Two M18 barrel sensors look forward from a classroom robot, each turned 22° outward, and users want to re-aim them. We need the holder that stands each one on the deck.

Take the deck's screw hole as datum, at the deck's top face. It is a pilot for a 2.9 mm tapping screw, used with a 7 mm washer; the head stands 2.4 mm above the washer. The deck's front edge is 9.5 mm ahead of it, and another deck hangs 39 mm above. A pillar 6.2 mm thick stands 20 mm outboard of each hole. Near the right-hand hole a spare post rises from the deck, 4.5 mm thick and 7 mm high, 5.5 mm behind the hole and 6.5 mm outboard of it. The sensor is clamped by its own two nuts, 28 mm across the corners, one on each side of the holder.

The robot weighs 1.15 kg loaded and may hit a wall sensor-first at 0.29 m/s, about 0.05 J. Indoor use; 10,000 pieces a year.

An upright plate with a foot does the job: the nuts clamp the plate, and one screw through the foot lets the user turn it. ABS, injection moulded.

The 18.5 mm bore sits 20.5 mm above the deck. A nut's corners then come down to 6.5 mm, which clears the foot's 5.5 mm rails by 1 mm, and go up to 34.5 mm, below the upper deck.

The foot's end is round, so that the right-hand holder can turn past the spare post. A square end, 6.5 mm behind the screw, passes the post by 0.4 mm at 22°, but turned inward it strikes the post at about 14°; looking straight ahead, the two would overlap by 1.1 mm. The post's near side is 6.3 mm from the screw's axis. Rounded about that axis at 5.7 mm, the foot passes it by 0.6 mm as it turns. This holds with the screw 7.5 mm behind the plate's face, or with the holder set further forward; set back by more than 0.6 mm, the right-hand foot can meet the post again. Outward, a nut's corner can meet the pillar at about 31°.

With the sensor in, its barrel hangs 6 mm above the screw's head, and no driver gets in. So the screw is set before the sensor and the upper deck go on, just tight enough that the holder still turns by hand. To reset it, both must come off.

The plate is 2 mm thick and 23 mm wide. In a bump the corner between plate and foot takes the bending, so two rails run along the foot's sides, highest at the plate. They stand 7.8 mm apart, enough for the washer. The holder tips over the foot's end in a bump, and with 5.7 mm from there to the screw instead of 6.5 mm it pulls the screw 14% harder. The impact itself still has to be tested.

The foot's slot allows some reach as well as aim. It runs out through the plate as a notch and widens that way by 3° a side, so a blade of the mould can form it without a slide.

The model, in CadQuery:

```python
"""Sensor collar. Its front face lies on z = 0 and the deck's top face on y = 0; the foot runs back along +z, with the deck's screw hole at z = 7.5."""

import math

import cadquery as cq

FINE_DRAFT = 0.6
SHUT_OFF = 3
BIG_CLEAR = 3.1
COLLAR_W, COLLAR_H, COLLAR_T, COLLAR_BORE, COLLAR_R = 23, 32, 2, 18.5, 3
FOOT_W, FOOT_T, FOOT_L, FOOT_SLOT_END = 11, 2.5, 14, 11
COLLAR_REACH, FOOT_END_R = 7.5, 5.7  # the foot's end is rounded about the screw, to turn past the deck's spare post
RAIL_T, RAIL_H, RAIL_END_H = 1.6, 5.5, 2.8  # ribs along the foot's sides


def collar_slot():
    """The foot's slot, which widens toward the plate and runs out through it as a notch."""
    flare = FOOT_SLOT_END * math.tan(math.radians(SHUT_OFF))  # the notch is a millimetre larger for it
    return (
        cq.Workplane("XY", origin=(0, FOOT_T / 2, 0))
        .rect(BIG_CLEAR + 2 * flare, FOOT_T + 2 * flare)
        .workplane(offset=FOOT_SLOT_END)
        .rect(BIG_CLEAR, FOOT_T)
        .loft(ruled=True)
    )


centre, slot = COLLAR_H - COLLAR_W / 2, collar_slot()

plate = (
    cq.Workplane("XY")
    .moveTo(COLLAR_W / 2, centre)
    .threePointArc((0, COLLAR_H), (-COLLAR_W / 2, centre))
    .lineTo(-COLLAR_W / 2, 0)
    .lineTo(COLLAR_W / 2, 0)
    .close()
    .moveTo(0, centre)
    .circle(COLLAR_BORE / 2)
    .extrude(COLLAR_T)
    .edges("|Z and <Y")
    .fillet(COLLAR_R)
)

foot = (
    cq.Workplane("XY", origin=(0, 0, COLLAR_T))
    .rect(FOOT_W, FOOT_T, centered=(True, False))
    .extrude(FOOT_L - COLLAR_T, taper=FINE_DRAFT)
)

rails = (
    cq.Workplane("XY", origin=(0, 0, COLLAR_T))
    .rarray(FOOT_W - RAIL_T, 1, 2, 1)
    .rect(RAIL_T, RAIL_H, centered=(True, False))
    .extrude(FOOT_L - COLLAR_T, taper=FINE_DRAFT)
)

rail_slope = (
    cq.Workplane("YZ")
    .polyline([(RAIL_H, COLLAR_T), (RAIL_H, FOOT_L), (RAIL_END_H, FOOT_L)])
    .close()
    .extrude(FOOT_W, both=True)
)

# what lies outside the foot's round end
foot_end = (
    cq.Workplane("XZ", origin=(0, 0, COLLAR_REACH))
    .rect(FOOT_W, FOOT_L, centered=(True, False))
    .extrude(RAIL_H, both=True)
    .cut(
        cq.Workplane("XZ", origin=(0, 0, COLLAR_REACH))
        .circle(FOOT_END_R)
        .extrude(RAIL_H, both=True)
    )
)

collar = plate.union(foot).union(rails).cut(rail_slope).cut(foot_end).cut(slot)

result = collar
```
